Two of these go into every battery box, 40,000 a year: one touches a cell's plus pip, the other carries a soldered coil spring at the minus pole. Both take the current up to the circuit board, 1.5 A at the peak.

Measure from the underside of the box's deck (y = 0) and the cell's centre line (x = 0). The plate hangs in a plastic groove 9.2 wide, 9.6 deep and made for 0.4 mm metal, pushed in from below. The cell's axis lies at y = -5.5. The spring is 4.5 across outside and 3.5 inside, and presses with up to 6 N. The board's underside is at y = 4.4; it is 1.6 thick and has a 1.3 hole at x = 2.5. Nothing else holds the contact before soldering, so it mustn't drop out on the line.

Current, solder and a spring's push suit brass strip, C260, 0.4 thick, embossed and blanked in one die and then nickel plated. The plate is 9 by 9.4, which slips into the groove.

Two small barbs on each edge make it 9.7 wide. They bite 0.25 mm into the plastic on either side and hold the contact until it is soldered. Their slopes face the way it goes in.

An emboss 0.8 high stands on the cell's axis. Its flat top, 1.6 across, meets a plus pip. Its foot is 3.2 across and centres the spring's 3.5 bore, so one piece serves both poles.

The tail is 1 wide and 7.4 long, at x = 2.5. It ends 1.4 above the board, enough for a solder joint, and its chamfered tip finds the hole. At 1.5 A it carries 1.5 / 0.4 = 3.8 A/mm², fine for a short tail.

CAD program (CadQuery, mm):

```python
"""Terminal contact."""

import cadquery as cq

LEAD_IN = 0.3
DECK_Z = 12.6
DOOR_CUP_H = 3
CELL_Z = 7.1
CONTACT_T, CONTACT_W, CONTACT_H = 0.4, 9, DECK_Z - DOOR_CUP_H - 0.2
CONTACT_BARB, CONTACT_BARB_L, CONTACT_BARBS = 0.35, 1.5, (2.5, 5.5)  # height, length, and places from the deck
EMBOSS_D, EMBOSS_H = 1.6, 0.8  # meets a cell's pip, or centres a spring
TAIL_W = 1
TAIL_H = 7.4
TAIL_IN = 2.5


def contact_plate(width, places, embossed):
    """A plate that hangs below y = 0, with barbs on both edges and an emboss before each cell."""
    plate = (
        cq.Workplane("XY")
        .box(width, CONTACT_H, CONTACT_T, centered=(True, False, False))
        .translate((0, -CONTACT_H, 0))
        .edges("|Z")
        .fillet(CONTACT_T)
    )
    for y in CONTACT_BARBS:
        barb = (
            cq.Workplane("XY", origin=(width / 2, -y, 0))
            .polyline([(0, 0), (CONTACT_BARB, 0), (CONTACT_BARB, CONTACT_T / 2), (0, CONTACT_BARB_L)])
            .close()
            .extrude(CONTACT_T)
        )
        plate = plate.union(barb).union(barb.mirror("YZ"))
    if embossed:
        cone = cq.Workplane(obj=cq.Solid.makeCone(EMBOSS_D / 2 + EMBOSS_H, EMBOSS_D / 2, EMBOSS_H))
        for x in places:
            plate = plate.union(cone.translate((x, CELL_Z - DECK_Z, CONTACT_T)))
        for x in places:
            plate = plate.cut(cone.translate((x, CELL_Z - DECK_Z, 0)))
    return plate


embossed = True

tail = (
    cq.Workplane("XY")
    .box(TAIL_W, TAIL_H, CONTACT_T, centered=(True, False, False))
    .translate((TAIL_IN, 0, 0))
    .edges("|Z and >Y")
    .chamfer(LEAD_IN)
)

result = contact_plate(CONTACT_W, [0], embossed).union(tail)
```
